Please design the floor of a glass lifter's hexagonal housing; 150 a year, outdoors. It is welded to 3 mm rim walls, a tube frame in front and a 76 mm hub sleeve.

Datum: hub axis, x right, y up, in mm.
- Rim corners: (±287, 0), (±122, ±286).
- Spring pins, 6 mm: (0, ±52).
- M5 screws. Manifolds: (108.5, 203), (83.5, 235), (−83.5, 203), (−108.5, 235). Pump: (±42, −204), (±42, −268). Battery: (0, 150.4), (0, 273.6). Charger: (±59, 123). Alarm cell: (−148, −174), (−80, −174). Earth: (135, 172).
- Board spacers, M3: (±45, −115), (±45, −171).
- Silencer, G1/8: (92, −236).
- Filter bowls, 24 mm over corners, pass through at (±96, 167).
- Frame tubes drain through 6.5 mm holes at (±230, 0), (±67, ±60).

The housing hangs at any turn and must not hold water. Units are fitted from the front only.

The units listed hang on this plate, and nobody can hold a nut behind it. It is 4 mm S355: that gives an M5 screw five turns of thread, and it welds to the frame. Laser cutting makes the outline and openings in one set-up; the unit holes are then drilled and tapped.

The corners are rounded to 6 mm. The centre hole is 76.4 mm, 0.4 mm over the sleeve, for easy fitting before welding. The spring pin holes are 6 mm, a press fit, since these pins set the plate square to the frame. The bowls get 26 mm holes, so they can be unscrewed from behind.

The tube drains get 8.5 mm holes, 2 mm over the tubes' own, so a small welding error does not shut them. Four more drains of 6.5 mm sit near the top and bottom corners, at (±112, ±275), because either end may hang lowest. With these alone, water would stand up to 168 mm deep in a side corner at a quarter turn. So another four 6.5 mm drains sit at (±256, ±33), one on each side of the 50 mm tubes that run out through these corners. At a quarter turn about 0.05 L still stays in the tip of the lowest corner, clear of every unit. Along a wall that hangs level, up to 5 mm of water stays below the drains, about 0.1 L.

CAD program (CadQuery, mm):

```python
"""Back plate."""

import math
import cadquery as cq

GAP = 0.4  # play of a welded piece in its hole
G18 = 9.73
ARM_ANGLE, ARM_RISE = 30, 36
TAN = math.tan(math.radians(ARM_ANGLE))
CORNER_X, TOP_V = 287, 286
BACK_T = 4
WALL = 3
WALL_BEND = 3
TOP_X = CORNER_X - TOP_V * TAN
DRAIN, DRAIN_AT = 6.5, (112, 275)
SIDE_DRAIN_AT = (256, 33)  # on both sides of the tubes that run out through the side corners, for a quarter turn
SOCKET_DEPTH, STUB_END = 150, 380
STUB_START = STUB_END - SOCKET_DEPTH - 8
STUB_DRAIN = 8
SOCKET_DRAIN = (70, -13)  # (t, s), along and across a diagonal: the arm sockets drain here, from the lowest corner of one that points up
SLEEVE = 76
CLOCK_PIN = 6
CLOCK_PINS = [(0, sv * 52) for sv in (1, -1)]  # set index plate, spine and back plate square to each other
MANIFOLD_AT = (96, 180)
MANIFOLD_SCREWS = ((12.5, 23), (-12.5, 55))
FILTER_L, BOWL_HOLE = 26, 26  # the bowls reach through the back plate, and hang down when the pane lies flat
PUMP_AT, PUMP_FEET = (0, -236), ((-42, 32), (-42, -32), (42, 32), (42, -32))
EXHAUST_AT = (92, -236)
BATTERY, BATTERY_V = (151, 94, 65), 212
STRAP_T = 2
STRAP_EAR = 17
BATTERY_PLAY = 2.6
STRAP_IN = BATTERY[1] / 2 + BATTERY_PLAY
STRAP_SCREW = STRAP_IN + STRAP_T + STRAP_EAR - 7
CHARGER_V = 123
CHARGER_SCREW = 59
BOARD_V = -143
BOARD_HOLES = (90, 56)
CELL_AT = (-114, -174)
CELL_SCREW = 34
EARTH_AT = (135, 172)
MANIFOLD_HOLES = [(sx * MANIFOLD_AT[0] + x, MANIFOLD_AT[1] + v) for sx in (-1, 1) for x, v in MANIFOLD_SCREWS]
PUMP_HOLES = [(PUMP_AT[0] + x, PUMP_AT[1] + v) for x, v in PUMP_FEET]
STRAP_HOLES = [(0, BATTERY_V + sv * STRAP_SCREW) for sv in (1, -1)]
CHARGER_HOLES = [(sx * CHARGER_SCREW, CHARGER_V) for sx in (1, -1)]
SPACER_HOLES = [(sx * BOARD_HOLES[0] / 2, BOARD_V + sv * BOARD_HOLES[1] / 2) for sx in (1, -1) for sv in (1, -1)]
CELL_HOLES = [(CELL_AT[0] + sx * CELL_SCREW, CELL_AT[1]) for sx in (1, -1)]
FLOOR_M5 = [*MANIFOLD_HOLES, *PUMP_HOLES, *STRAP_HOLES, *CHARGER_HOLES, *CELL_HOLES, EARTH_AT]


def diagonal(k):
    """The frame (t, s, d) of a diagonal: 0 upper right, 1 upper left, 2 lower left, 3 lower right."""
    angle = (ARM_ANGLE, 180 - ARM_ANGLE, 180 + ARM_ANGLE, -ARM_ANGLE)[k]
    return cq.Location((0, ARM_RISE if k < 2 else -ARM_RISE, 0), (0, 0, 1), angle)


drain = (diagonal(0) * cq.Location((*SOCKET_DRAIN, 0))).toTuple()[0]

result = (
    cq.Workplane("XY")
    .polyline([(CORNER_X, 0), (TOP_X, TOP_V), (-TOP_X, TOP_V), (-CORNER_X, 0), (-TOP_X, -TOP_V), (TOP_X, -TOP_V)])
    .close()
    .extrude(BACK_T)
    .edges("|Z")
    .fillet(WALL + WALL_BEND)
    .faces(">Z")
    .workplane(origin=(0, 0, 0))
    .hole(SLEEVE + GAP)
    .pushPoints(FLOOR_M5)
    .hole(5)
    .pushPoints(SPACER_HOLES)
    .hole(3)
    .pushPoints([EXHAUST_AT])
    .hole(G18)
    .rarray(2 * SIDE_DRAIN_AT[0], 2 * SIDE_DRAIN_AT[1], 2, 2)
    .hole(DRAIN)
    .rarray(2 * DRAIN_AT[0], 2 * DRAIN_AT[1], 2, 2)
    .hole(DRAIN)
    .pushPoints([(sx * (STUB_START + STUB_DRAIN), 0) for sx in (1, -1)])
    .hole(DRAIN + 2)
    .rarray(2 * drain[0], 2 * drain[1], 2, 2)
    .hole(DRAIN + 2)
    .pushPoints([(sx * MANIFOLD_AT[0], MANIFOLD_AT[1] - FILTER_L / 2) for sx in (1, -1)])
    .hole(BOWL_HOLE)
    .pushPoints(CLOCK_PINS)
    .hole(CLOCK_PIN)
)
```
